A model helicopter's tail gearcase, made 5,000 times a year, splits along its upright middle plane; this is the right half. Positions are from the tail shaft's axis in that plane. A 12 mm boom tube comes from the front and ends 12.5 mm ahead, with a 3 mm hole in its right side at 20.5 mm. The halves must clamp it. The 3 mm shaft runs in a 3 x 8 x 3 bearing that lies 7 to 10 mm to the right. Inside are a belt pulley of 9.6 mm diameter and an 8 mm idler on a 2 mm pin, 8.3 mm above the shaft. Screws from the left, through fin and left half, arrive 31 mm ahead, 9.5 mm above and below. Two case screws come through the left half alone: one 10.6 mm behind and 4 mm above, the other 7 mm ahead and 9.6 mm below. A bellcrank turns about an upright axis 18 mm ahead and 19.5 mm to the right, on bearings of 2 mm bore whose top is 10 mm below the shaft. It loads its pivot with 19 N along the boom and 25 N across.

Boom clamp, bearing seat, belt housing and bellcrank pivot have to keep their places to one another, so one moulding in glass-filled nylon holds them all. It draws sideways, away from the parting plane, with walls of 1.6 to 1.7 mm.

The half stops 0.15 mm short of the middle plane. Only pads at two case screws reach it. The screws beside the boom can therefore pull the halves together and grip the tube, and a 2.9 mm peg in the tube's hole stops it turning or sliding.

The bearing enters from inside and rests against a lip with a 6.8 mm opening.

An arm of 5.6 x 4 mm reaches out to the bellcrank and ends in a post pointing down. With 19 N and 25 N on the pivot, the arm sees about 28 MPa where it leaves the case. The post's foot is 3 mm across, so it touches only the bearing's inner ring. A side core forms the post.

The model, in FreeCAD:

```python
"""Tail case right."""

import math
import FreeCAD as App
import Part
from FreeCAD import Vector

DRAFT = 1
PILOT = 1.6                                 # for 2 mm thread-forming screws
SEAT = 0.01                                 # by which a bearing is larger than its hole; shoulders and flanges locate it
TAIL_MODULE, TAIL_TEETH, COUNTER_TEETH = 0.6, 106, 25
COUNTER_X = -TAIL_MODULE * (TAIL_TEETH + COUNTER_TEETH) / 2
BELT_PITCH = 2.032
BELT_TEETH = 397
BELT_T = 0.55
PULLEY_TEETH = 12
PULLEY_R = PULLEY_TEETH * BELT_PITCH / math.tau - 0.254
PULLEY_W = 3.6
TAIL_X = COUNTER_X - (BELT_TEETH - PULLEY_TEETH) * BELT_PITCH / 2
BOOM_D = 12
BOOM_WALL = 0.5
BOOM_L = 347
BOOM_X = -71
BOOM_HOLE = 8
KEY_W = 3
IDLER_D, IDLER_W = 8, PULLEY_W - 0.4
IDLER_Z = PULLEY_R + BELT_T + IDLER_D / 2 + 0.15
CASE_L = 36.5
CASE_Y = 8
CASE_BEARING_Y = 7
FIN_Y = 9
FIN_SCREWS, CASE_SCREWS = [(31, 9.5), (31, -9.5)], [(-10.6, 4), (7, -9.6)]       # from the tail shaft
SLIDER_Y = -19.5
CRANK_X = 18
CRANK_Z = -10
SLIT = 0.15
X = Vector(1, 0, 0)
Y = Vector(0, 1, 0)


def at(x, y, z):
    return Vector(x, -y, z)


def oblong(u, v, length, width, radius, y, inset):
    """A wire round a rectangle with rounded corners, at depth y."""
    arcs = []
    for k, (a, b) in enumerate(((1, 1), (-1, 1), (-1, -1), (1, -1))):
        cu, cv = u + a * (length / 2 - radius), v + b * (width / 2 - radius)
        turn = [math.radians(90 * k + angle) for angle in (0, 45, 90)]
        arcs.append([at(cu + (radius - inset) * math.cos(t), y, cv + (radius - inset) * math.sin(t)) for t in turn])
    edges = []
    for arc, following in zip(arcs, arcs[1:] + arcs[:1]):
        edges.append(Part.Arc(*arc).toShape())
        edges.append(Part.LineSegment(arc[-1], following[0]).toShape())
    return Part.Wire(edges)


def eyes(first, second, y, inset):
    """A wire round two circles (u, v, d) joined by their tangents, at depth y."""
    (u0, v0, d0), (u1, v1, d1) = first, second
    way, open_ = math.atan2(v1 - v0, u1 - u0), math.acos((d0 - d1) / 2 / math.hypot(u1 - u0, v1 - v0))

    def touch(u, v, d, angle):
        radius = d / 2 - inset
        return at(u + radius * math.cos(angle), y, v + radius * math.sin(angle))

    a0, b0 = touch(*first, way - open_), touch(*first, way + open_)
    a1, b1 = touch(*second, way - open_), touch(*second, way + open_)
    return Part.Wire([
        Part.LineSegment(a0, a1).toShape(),
        Part.Arc(a1, touch(*second, way), b1).toShape(),
        Part.LineSegment(b1, b0).toShape(),
        Part.Arc(b0, touch(*first, way + math.pi), a0).toShape(),
    ])


def drafted(section, sizes, start, end, draft=DRAFT):
    """Extrudes a section from one depth to another, with draft."""
    inset = (end - start) * math.tan(math.radians(draft))
    return Part.makeLoft([section(*sizes, start, 0), section(*sizes, end, inset)], True, True)


def boss(d, start, end, tip=None):
    """A round or tapered feature from one point to another."""
    run = end - start
    if tip:
        return Part.makeCone(d / 2, tip / 2, run.Length, start, run)
    return Part.makeCylinder(d / 2, run.Length, start, run)


def lead_in(d, mouth, way, size=0.3):
    return boss(d + 2 * size, mouth, mouth + way * size, d)


BOOM_END = BOOM_X - BOOM_L - TAIL_X

case = boss(BOOM_D + 3.4, X * 4, X * CASE_L)
case = case.cut(Part.makeBox(50, 10 + SLIT, 20, Vector(-5, -SLIT, -10)))

features = [
    drafted(eyes, [(0, 0, 18), (0, IDLER_Z, 12.2)], SLIT, CASE_Y, draft=2),
    boss(12, at(0, CASE_Y, 0), at(0, CASE_BEARING_Y + 4, 0), 11.4),
]
for x, z in FIN_SCREWS:
    features.append(drafted(eyes, [(x, z, 4.8), (x, z * 0.55, 4)], SLIT, 6))
for x, z in CASE_SCREWS:
    features.append(drafted(eyes, [(x, z, 4.8), (x * 0.7, z * 0.7, 4)], SLIT, 4))
    features.append(boss(4, at(x, 0, z), at(x, SLIT, z)))        # the halves meet here, and stay apart at the boom
features.append(drafted(oblong, [CRANK_X, -4.5, 5.6, 4, 0.8], 2, -SLIDER_Y))           # arm for the bellcrank
features.append(boss(3, Vector(CRANK_X, SLIDER_Y, CRANK_Z), Vector(CRANK_X, SLIDER_Y, CRANK_Z + 1), 5))
features.append(boss(5, Vector(CRANK_X, SLIDER_Y, CRANK_Z + 1), Vector(CRANK_X, SLIDER_Y, -2.9)))
for feature in features:
    case = case.fuse(feature).removeSplitter()

case = case.cut(boss(PILOT, Vector(CRANK_X, SLIDER_Y, CRANK_Z), Vector(CRANK_X, SLIDER_Y, -3.8)))
case = case.cut(drafted(eyes, [(0, 0, 14.6), (0, IDLER_Z, 9)], SLIT, CASE_Y - 1.6, draft=2))
case = case.fuse(boss(4, at(0, CASE_Y - 1, IDLER_Z), at(0, IDLER_W / 2 + 0.2, IDLER_Z), 3.8)).removeSplitter()
case = case.cut(boss(2, at(0, 0, IDLER_Z), at(0, 5.2, IDLER_Z)))
case = case.cut(boss(BOOM_D - 2 * BOOM_WALL, X * 3, X * BOOM_END))
case = case.cut(boss(BOOM_D, X * BOOM_END, X * CASE_L))
case = case.fuse(boss(KEY_W - 0.1, at(BOOM_END + BOOM_HOLE, 6.5, 0), at(BOOM_END + BOOM_HOLE, 5.3, 0))).removeSplitter()
case = case.cut(boss(8 - SEAT, at(0, 5, 0), at(0, CASE_BEARING_Y + 3, 0)))       # seat of an MR83 bearing
case = case.cut(lead_in(8, at(0, CASE_Y - 1.6, 0), Y * -1))
case = case.cut(boss(6.8, at(0, 5, 0), at(0, CASE_BEARING_Y + 4, 0)))
for x, z in FIN_SCREWS + CASE_SCREWS:
    case = case.cut(boss(PILOT, at(x, 0, z), at(x, FIN_Y, z)))

result = case.removeSplitter()
Part.show(result)
```
